A pneumatic swing cylinder lifts, turns by 90 degrees and pulls down. This part carries its pressure pad over the job.
- Rod: 14 across, two flats 10 apart for the last 2.5 mm, M6 thread in its end. The flats must set the arm's direction.
- Pad: bought, 26 across, stud M4 × 7, 76 from the rod's axis. Its seat lies 2 mm below the rod's end.
- Pull: up to 202 N at 0.6 MPa. The pad shouldn't give more than 0.3 mm.
- A tool passes above: at most 16 mm over the rod's end, with a 6 mm screw head included.
- Two in each machine, 600 a year, many cycles a shift.

The pad's deflection decides the material. A bar 16 × 9 mm in steel, grooved for the rod's flats, gives about 0.2 mm under 202 N at 76 mm; aluminium would give three times that. I mill it from C45 and zinc plate it.

The rod's flats sit in a groove 10.06 wide and 2 deep. It runs along the arm, open at the tail, so that no notch lies across the bending. Its depth also puts the pad's seat 2 mm below the rod's end.

The weakest section is at the M6 hole, where 9.4 mm of width is left. The moment is 202 × 76 = 15.4 N m, which gives about 155 MPa, roughly half of what C45 yields at.

The bar is 97 long, 9 of it behind the rod. Above the rod's end stand 7 mm of arm and 6 of screw head: 13 of the 16 allowed. The pad screws into a through M4 thread.

CAD program (CadQuery, mm):

```python
"""Clamp arm."""

import cadquery as cq

CLEAR = {3: 3.4, 4: 4.5, 5: 5.5, 6: 6.6, 8: 9}
ROD_FLATS = 10
ARM = (97, 16, 9)
ARM_TAIL = 9
PAD_X = -76
KEY_L, KEY_DEEP = 30, 2


def make_clamp_arm():
    length, width, t = ARM
    arm = (
        cq.Workplane("XY", origin=(ARM_TAIL - length / 2, 0, 0))
        .box(length, width, t, centered=(True, True, False))
        .edges("|Z")
        .fillet(1)
    )
    # keyed on the rod's flats, along the arm so that no notch crosses it
    key = cq.Workplane("XY").slot2D(2 * KEY_L, ROD_FLATS + 0.06).extrude(KEY_DEEP)
    return (
        arm.cut(key)
        .faces(">Z")
        .workplane(origin=(0, 0, t))
        .pushPoints([(0, 0)])
        .hole(CLEAR[6])
        .pushPoints([(PAD_X, 0)])
        .hole(4)
    )


result = make_clamp_arm()
```
